One swinging part must brake a caster's wheel and raise its swivel catch. Datum: its 4 mm pivot rivet, between walls 41 mm apart, brake released. The 80 × 30 mm tyre's axle is 45 mm below and 2 mm ahead. A pedal 34.4 mm wide hinges on a 4 mm rivet 26.4 mm behind and 5.7 mm below; its cam forces this part down by 11°. After 33° the pedal's underside, 5.8 mm from its hinge, needs a stop 11.5 to 13.5 mm behind the hinge, where two wings widen the pedal to 37.4 mm. Two leaves, 32 mm wide, lie on top, 5.3 mm above the pivot and sloping 13° down to the rear, on 3 mm rivets 23 mm apart, 13 mm back. Overtravel must end against a fixed ring 10 mm above the pivot, of 21.7 mm radius about an axis 37 mm ahead. The tread needs 105 N, even worn by 1 mm. Feet push with up to 200 N. 200,000 a year.

Pressure that survives wear calls for a spring, so the brake shoe is a springy tongue of the rocker itself. The material is 1.5 mm C45, formed soft in a progressive die, then hardened to 48 HRC and blackened.

It is a channel: a web for the leaves and two arms, 40.6 mm over, running on the walls outside the tyre. Behind the web the arms step in by 1.4 mm each, which makes room for the ends of the pedal's rivet. The web runs on over that rivet as the shoe, 17 mm wide. Released, it clears the tread by 3.5 mm; at 11° it has 3.2 mm of stroke to spare, taken up by its own bending and the rubber. I estimate 200 N new and 120 N after 1 mm of wear.

Heels on the arms stop the pedal. Horns, 28.7 mm ahead of the pivot, meet the ring at 11.8°. Round reliefs end the bends at the rear; they are highly stressed and need a cycle test.

The part in CadQuery (millimetres):

```python
"""Rocker. The web carries both leaves and runs on, over the pedal's rivet, as the shoe.

The origin is the pivot, and x runs to the rear along the web, which is drawn level; released, it slopes 13° down to the rear.
HINGE_AT is measured from the pivot on axes that slope 10°, and ROCKER_TILT turns it into the web's.
"""

import math

import cadquery as cq

FORK_T = 2
FORK_W = 45
PIVOT_D = 4
HOLE_PLAY = 0.2
TAIL_GAP = 9
ROCKER_T, ROCKER_R, ROCKER_WEB, ROCKER_TILT = 1.5, 2.25, 3.8, 3
SIDE_PLAY = 0.2  # the arms run on the fork's walls, well outside the tyre
WEB_FROM, WEB_TO, EYE_TOP, EYE_LOW = 5.5, 17.5, 4.1, -7
ARM_RELIEF, ARM_RELIEF_R = 1.5, 1.4  # a round relief in each arm where its bend ends
DEEP_TO, DEEP_LOW = 20, -7.8  # the arms keep their depth under it, where they carry the foot's load without the web
HORN_L = 28.7
HORN_TOP = -1.4
HORN_R = 2
JOGGLE_RUN = [HORN_L + WEB_TO + 0.2, (ROCKER_R, -28), ROCKER_T, (ROCKER_R, 28), 20]  # the arms step in, to leave room for the pedal rivet's ends
HINGE_AT, EAR_R = (27, -1), 4
SHOE_RUN = [0.4, (3, -73), 8, (6, 47), 4.5]
SHOE_W, SHOE_R, SHOE_ROOT = 17, 4, 26
WAIST, WAIST_R = 4.5, 7  # the web sweeps in from the bends to the shoe, so that both bend evenly
LEAF_RIVET_D, LEAF_RIVET_AT, LEAF_RIVET_PITCH = 3, 13, 23
PEDAL_T = 2.5
PEDAL_TOP, PEDAL_TRAVEL = 8.3, 33
WING = (11.5, 13.5, 16.5)


def turned(x, y, angle):
    """A point turned about the origin, by degrees."""
    a = math.radians(angle)
    return cq.Vector(x * math.cos(a) - y * math.sin(a), x * math.sin(a) + y * math.cos(a))


INNER_W = FORK_W - 2 * FORK_T
HINGE = turned(*HINGE_AT, ROCKER_TILT)
ROCKER_W = INNER_W - 2 * SIDE_PLAY
ROCKER_FLAT = ROCKER_W - 2 * (ROCKER_T + ROCKER_R)
LEAF_Z = ROCKER_WEB + ROCKER_T
LEAF_RIVETS = [(LEAF_RIVET_AT, side * LEAF_RIVET_PITCH / 2) for side in (-1, 1)]


def bent(sketch, start, run, t):
    """Outline of a bent strip that sets out along x, from its middle line's run of straights and bends."""
    (x, y), heading = start, 0
    stations = [(x, y, heading)]
    x += run[0]
    stations.append((x, y, heading))
    for (radius, angle), length in zip(run[1::2], run[2::2]):
        r = math.copysign(radius + t / 2, angle)
        cx, cy = x - r * math.sin(heading), y + r * math.cos(heading)
        for part in (angle / 2, angle):
            a = heading + math.radians(part)
            stations.append((cx + r * math.sin(a), cy - r * math.cos(a), a))
        x, y, heading = stations[-1]
        x, y = x + length * math.cos(heading), y + length * math.sin(heading)
        stations.append((x, y, heading))
    left, right = (
        [(x - d * math.sin(a), y + d * math.cos(a)) for x, y, a in stations] for d in (t / 2, -t / 2)
    )
    outline = sketch.moveTo(*right[0])
    for side in (left, right[::-1]):
        outline = outline.lineTo(*side[0]).lineTo(*side[1])
        for middle, end, tip in zip(side[2::3], side[3::3], side[4::3]):
            outline = outline.threePointArc(middle, end).lineTo(*tip)
    return outline.close()


def rounded(sketch, corners):
    """An outline from corners (x, y, radius), the first of them sharp."""
    points = [cq.Vector(x, y) for x, y, _ in corners]
    outline = sketch.moveTo(points[0].x, points[0].y)
    for i in range(1, len(corners)):
        corner, r = points[i], corners[i][2]
        if not r:
            outline = outline.lineTo(corner.x, corner.y)
            continue
        back = (points[i - 1] - corner).normalized()
        ahead = (points[(i + 1) % len(points)] - corner).normalized()
        half = back.getAngle(ahead) / 2
        first = corner + back * (r / math.tan(half))
        middle = corner + (back + ahead).normalized() * (r / math.sin(half) - r)
        last = corner + ahead * (r / math.tan(half))
        outline = outline.lineTo(first.x, first.y).threePointArc((middle.x, middle.y), (last.x, last.y))
    return outline.close()


def locked_pedal(x, z):
    """A point of the trodden pedal, in the rocker's frame."""
    point = HINGE + turned(x, z, ROCKER_TILT - PEDAL_TRAVEL)
    return point.x, point.y


def rocker_arm():
    """A side arm, from its horn to the heel that stops the pedal past dead centre."""
    top, land, r = ROCKER_WEB - ROCKER_R, PEDAL_TOP - PEDAL_T, ROCKER_T / 2
    heel = [(*locked_pedal(x, z), r) for x, z in ((WING[1] + r, land - 2 * r), (WING[1] + r, land), (WING[0] - r, land))]
    corners = [
        (WEB_FROM, top, 0), (WEB_FROM - 1, top, 1.5), (2, EYE_TOP, 4), (-2, EYE_TOP, 5),
        (-HORN_L / 2, HORN_TOP, 10), (-HORN_L, HORN_TOP, HORN_R), (-HORN_L, HORN_TOP - 5, HORN_R),
        (0, EYE_LOW, 20), (DEEP_TO, DEEP_LOW, 10), (HINGE.x + 2, HINGE.y - EAR_R, 10), *heel,
        (HINGE.x + 3, HINGE.y + EAR_R, 4), (WEB_TO + 5.5, HINGE.y + EAR_R, 3),
        (WEB_TO + 2.5, top - ARM_RELIEF, ARM_RELIEF_R), (WEB_TO, top - ARM_RELIEF, ARM_RELIEF_R), (WEB_TO, top, 0),
    ]
    side = (
        rounded(cq.Workplane("XZ"), corners)
        .pushPoints([(0, 0), (HINGE.x, HINGE.y)])
        .circle((PIVOT_D + HOLE_PLAY) / 2)
        .extrude(ROCKER_W, both=True)
    )
    plan = bent(cq.Workplane("XY"), (-HORN_L, (ROCKER_W - ROCKER_T) / 2), JOGGLE_RUN, ROCKER_T)
    return plan.extrude(TAIL_GAP, both=True).intersect(side)


def rocker_web():
    """The flat web between the bends, tapered to the shoe."""
    half = [
        (WEB_FROM, ROCKER_FLAT / 2, 0), (WEB_TO, ROCKER_FLAT / 2, 0), (WEB_TO, ROCKER_FLAT / 2 - WAIST, WAIST_R),
        (SHOE_ROOT - 1.3, SHOE_W / 2, 4), (SHOE_ROOT, SHOE_W / 2, 0),
    ]
    return (
        rounded(cq.Workplane("XY", origin=(0, 0, ROCKER_WEB)), [(x, -y, r) for x, y, r in half] + half[::-1])
        .pushPoints(LEAF_RIVETS)
        .circle((LEAF_RIVET_D + HOLE_PLAY) / 2)
        .extrude(ROCKER_T)
    )


def flange():
    """The bend between an arm and the web."""
    inner, outer, diagonal = ROCKER_R, ROCKER_R + ROCKER_T, math.sqrt(0.5)
    return (
        cq.Workplane("YZ", origin=(WEB_FROM, ROCKER_FLAT / 2, ROCKER_WEB - ROCKER_R))
        .moveTo(inner, 0)
        .lineTo(outer, 0)
        .threePointArc((outer * diagonal, outer * diagonal), (0, outer))
        .lineTo(0, inner)
        .threePointArc((inner * diagonal, inner * diagonal), (inner, 0))
        .close()
        .extrude(WEB_TO - WEB_FROM)
    )


shoe = (
    bent(cq.Workplane("XZ"), (SHOE_ROOT, LEAF_Z - ROCKER_T / 2), SHOE_RUN, ROCKER_T)
    .extrude(SHOE_W / 2, both=True)
    .faces(">X")
    .edges("not |Y")
    .fillet(SHOE_R)
)
arm = rocker_arm().union(flange())

result = rocker_web().union(arm).union(arm.mirror("XZ")).union(shoe)
```
